Four nested compression springs in a round iron can help to lift a robot arm, and this lid closes the can and takes their full push of 30 kN while a 40 mm rod slides through its middle. The can is 298 mm outside, with a mouth of 262 mm and twelve M8 threads on a 278 mm circle; the springs measure 256, 206, 162 and 124 mm outside, with wires of 22, 19, 16 and 13 mm, and must not rub on each other. The rod runs in a bronze bush 44 mm outside and 40 mm long, strokes about 190 mm, and must stay in line with the can; 60 lids are needed a year.

The lid does three jobs on one axis: it guides the rod, centres the springs and holds their force. Everything is round, so I turn it from a sawn slice of C45, with spigot and bush bore in one chucking to keep the rod in line.

The spigot is 261.9 mm for the 262 mouth. The flange is 294 mm across and 22 mm thick. Twelve M8 screws share 30 kN, or 2.5 kN each, which is about 68 MPa on 36.6 mm². The springs never go slack: with the rod fully in they still push with about 12.5 kN, and the outer one, the longest, is 180 mm short of its free length. Whoever undoes the screws by hand is struck by the lid, so its outer face carries a warning in letters about 10 mm high: "LOADED SPRINGS" above the rod and "OPEN ONLY IN A PRESS" below it. They are engraved 0.5 mm deep, in the set-up that drills the screw holes, and stay legible under paint. The can is closed and opened only in a press that holds the lid over those 180 mm.

Inside, the face rises toward the middle in steps of 3 mm. Each spring sits on its own ring, and the next step stands inside it with 1 mm of room, in place of separate guides. The four steps are 210, 166, 128 and 96 mm in diameter. More room would be too much: the coils are 3 mm apart, and two neighbours that each slip 2 mm toward the other would rub. When each slips 1 mm, 1 mm stays between the coils, for the springs' own error in diameter. The piston at the springs' other end needs the same four diameters, and I ask its designer for them. The hub in the middle makes the 44 mm bore 44 mm deep, enough for the whole bush.

CAD program (build123d, mm):

```python
"""Balancer lid."""

import math
from typing import NamedTuple
from build123d import *

CAN_R = 149
CAN_MOUTH = 262
LID_T = 22
SPRINGS = {"Outer spring": (256, 22, 7, 635, 0), "Second spring": (206, 19, 8.25, 590, 3), "Inner spring": (162, 16, 10.25, 565, 6), "Core spring": (124, 13, 13, 540, 9)}
CLEARANCES = {4: (4.5, 8), 5: (5.5, 10), 6: (6.6, 11), 8: (9, 15), 10: (11, 18), 12: (13.5, 20), 16: (17.5, 26), 20: (22, 40)}  # hole, counterbore
SIDES = {"+x": (1, 0, 0), "-x": (-1, 0, 0), "+y": (0, 1, 0), "-y": (0, -1, 0), "+z": (0, 0, 1), "-z": (0, 0, -1)}


def facing(side, level, points=((0, 0),)):
    """Places on the face at that level which looks to that side; points are the other two coordinates."""
    k = "xyz".index(side[1])
    return [Location(Plane((*p[:k], level, *p[k:]), x_dir=(0, 1, 0) if k == 0 else (1, 0, 0), z_dir=SIDES[side])) for p in points]


def toward(side, level, u=0, v=0):
    return facing(side, level, [(u, v)])[0]


def polar(r, angle, centre=(0, 0)):
    return centre[0] + r * math.cos(math.radians(angle)), centre[1] + r * math.sin(math.radians(angle))


def ring(d, count, centre=(0, 0)):
    """A bolt circle that straddles the axes."""
    return [polar(d / 2, (k + 0.5) * 360 / count, centre) for k in range(count)]


def outline(points, plane=Plane.XY):
    """A closed sketch; a third figure rounds that corner."""
    with BuildSketch(plane) as sketch:
        Polygon(*[p[:2] for p in points], align=None)
        for u, v, radius in (p for p in points if len(p) == 3):
            fillet(sketch.vertices().sort_by_distance((u, v, 0))[0], radius)
    return sketch.sketch


def turn(profile, places=(Location(),), mode=Mode.ADD):
    """Revolves a half section (radius, height) about the z of each place."""
    with BuildPart() as turned:
        revolve(outline(profile, Plane.XZ), Axis.Z)
    with Locations(*places):
        add(turned.part, mode=mode)


class Holes(NamedTuple):
    """Like holes; the z of each place points out of the face."""
    places: list
    kind: str
    d: float
    depth: float
    through: bool = True
    head: tuple = (0, 0)  # counterbore: diameter, depth
    pitch: float = 0

    @property
    def pilot(self):
        return {"drill": self.d, "tap": round(self.d - self.pitch + 0.01, 1), "ream": self.d - 0.3}[self.kind]

    @property
    def drilled_to(self):
        return self.depth + (1 if self.through else 3 * self.pitch)


def clear(places, m, thickness, sink=0):
    return Holes(places, "drill", CLEARANCES[m][0], thickness, head=(CLEARANCES[m][1], sink) if sink else (0, 0))


def drill(patterns):
    for h in patterns.values():
        mouth = [(0, 1), (h.head[0] / 2, 1), (h.head[0] / 2, -h.head[1]), (h.d / 2, -h.head[1])] if h.head[0] else [(0, 1), (h.d / 2, 1)]
        if h.through:
            floor = [(h.d / 2, -h.drilled_to), (0, -h.drilled_to)]
        elif h.kind == "tap":
            floor = [(h.d / 2, -h.depth), (h.pilot / 2, -h.depth), (h.pilot / 2, -h.drilled_to), (0, -h.drilled_to - 0.3 * h.pilot)]
        else:
            floor = [(h.d / 2, -h.depth), (0, -h.depth - 0.3 * h.pilot)]
        turn(mouth + floor, h.places, Mode.SUBTRACT)


def circle_on(place, d, count):
    return [place * Pos(p) for p in ring(d, count)]


LID_CIRCLE = (278, 12)
ROD_BUSH = (44, 40)
SPRING_STEPS = [*[(outside / 2 - wire - 1, z) for outside, wire, _, _, step in SPRINGS.values() for z in (step, step + 3)], (45, 16)]  # centre the springs, with 1 of room: their coils are 3 apart
BALANCER_LID = [(ROD_BUSH[0] / 2, -22), *[(r, -6 - z) for r, z in SPRING_STEPS[::-1]], (CAN_MOUTH / 2 - 1, -6), ((CAN_MOUTH - 0.1) / 2, -5), ((CAN_MOUTH - 0.1) / 2, 0), (CAN_R - 2, 0),
                (CAN_R - 2, LID_T - 2), (CAN_R - 4, LID_T), (ROD_BUSH[0] / 2 + 1, LID_T), (ROD_BUSH[0] / 2, LID_T - 1)]
LID_HOLES = {"screws": clear(circle_on(toward("+z", LID_T), *LID_CIRCLE), 8, LID_T)}
WARNING = {"LOADED SPRINGS": 45, "OPEN ONLY IN A PRESS": -45}  # engraved in the outer face, above and below the rod
LETTER_SIZE, LETTER_DEPTH = 14, 0.5  # capitals of that size are about 10 high
profile = BALANCER_LID
holes = LID_HOLES

with BuildPart() as piece:
    turn(profile)
    drill(holes or {})
    with BuildSketch(Plane.XY.offset(LID_T - LETTER_DEPTH)):
        for line, y in WARNING.items():
            with Locations((0, y)):
                Text(line, LETTER_SIZE)
    extrude(amount=2 * LETTER_DEPTH, mode=Mode.SUBTRACT)

result = piece.part
```
